Carries a folding eyepiece sight up and down for focusing, over 10 mm. Sizes are from the sight's hinge axis, with the slide at its lowest.

- Guide: upright dovetail, 6.6 mm wide at its floor, 60 degree flanks. The floor is 4.85 mm from the axis toward the case. The guide's top is 3.5 mm below the axis, its lower end 22 mm.
- A leaf spring in the floor, 11 mm below the axis, presses outward with 4 N.
- Stop knob: 4.6 mm across on a 2.02 mm press shank. It runs in a guide slot that ends 7 mm below the axis.
- Sight: knuckle 6 mm wide, 2 mm radius, on a 2 mm spring pin. Its 2.7 mm plate starts 2.05 mm from the axis and must stop upright and, half a turn later, hanging outside.
- Outdoors, near a magnetic needle. 300 a year.

Milled brass bar gives fork and dovetail in one piece, and it is blackened against glare. The stem is 6.2 mm wide, 2.7 mm thick and 18.5 mm long. Raised by 10 mm, it still has 8.5 mm in the guide, and its end covers the spring's middle by 1 mm. As drawn, the flanks have about 0.03 mm of side play each, which the spring closes.

Pressed with 4 N, the 60 degree flanks carry 8 N between them. With friction of 0.2 there and at the spring, the slide holds about 2.4 N, ample for a light sight.

The knob's hole lies 7 + 2.3 + 10 = 19.3 mm below the axis, which ends the travel at 10 mm. At the bottom, the head sits on the guide.

The head is 16 mm wide. Its two cheeks grip 9.9 mm of the pin against the sight's 6, so the pin stays still in the fork. The head's flat top stops the sight upright, and its square front stops it folded.

CAD program (CadQuery, mm):

```python
"""Slide. Origin on the hinge pin. The square fronts of its knuckles stop the sight folded down."""

from math import radians, tan
import cadquery as cq

KNUCKLE_R, KNUCKLE_W, LEAF_GAP, PIN_HOLE = 2, 6, 2.05, 2
FORK_W, FORK_DEEP, FORK_BACK, FORK_CORNER = KNUCKLE_W + 0.1, KNUCKLE_R + 0.1, 2.6, 0.8
REAR_W = 16
SIGHT_PIN_Z = 22.5
SIGHT_T = 2.7
HEAD_H = 3.5
SIGHT_BACK = -LEAF_GAP - SIGHT_T
DOVETAIL_ANGLE = 60
STEM_W, STEM_T, STEM_L, STEM_LAND = 6.2, 2.7, 18.5, 0.2
STOP_HOLE = 2
STOP_Z = 3.2


def fork_gap():
    """The room for a leaf's knuckle, and the hole for the pin."""
    gap = (
        cq.Workplane("XY")
        .box(FORK_W, 10, 3 * KNUCKLE_R, centered=(True, False, False))
        .edges("|Z")
        .fillet(FORK_CORNER)
        .translate((0, -FORK_BACK, -FORK_DEEP))
    )
    pin = cq.Workplane("YZ").circle(PIN_HOLE / 2).extrude(REAR_W, both=True)
    return gap.union(pin)


def stem_section():
    """The slide's dovetail, from its back face."""
    top = STEM_W / 2 - (STEM_T - STEM_LAND) / tan(radians(DOVETAIL_ANGLE))
    half = [(STEM_W / 2, SIGHT_BACK), (STEM_W / 2, SIGHT_BACK + STEM_LAND), (top, SIGHT_BACK + STEM_T)]
    return half + [(-x, y) for x, y in reversed(half)]


head = (
    cq.Workplane("YZ")
    .moveTo(SIGHT_BACK, 0)
    .lineTo(-KNUCKLE_R, 0)
    .threePointArc((0, KNUCKLE_R), (KNUCKLE_R, 0))
    .lineTo(KNUCKLE_R, -HEAD_H)
    .lineTo(SIGHT_BACK, -HEAD_H)
    .close()
    .extrude(REAR_W / 2, both=True)
    .cut(fork_gap())
)

stem = (
    cq.Workplane("XY", origin=(0, 0, -HEAD_H))
    .polyline(stem_section())
    .close()
    .extrude(-STEM_L)
)

slide = (
    head.union(stem)
    .copyWorkplane(cq.Workplane("XZ", origin=(0, SIGHT_BACK, 0)))
    .pushPoints([(0, STOP_Z - SIGHT_PIN_Z)])
    .hole(STOP_HOLE, STEM_T + 1)
)

result = slide
```
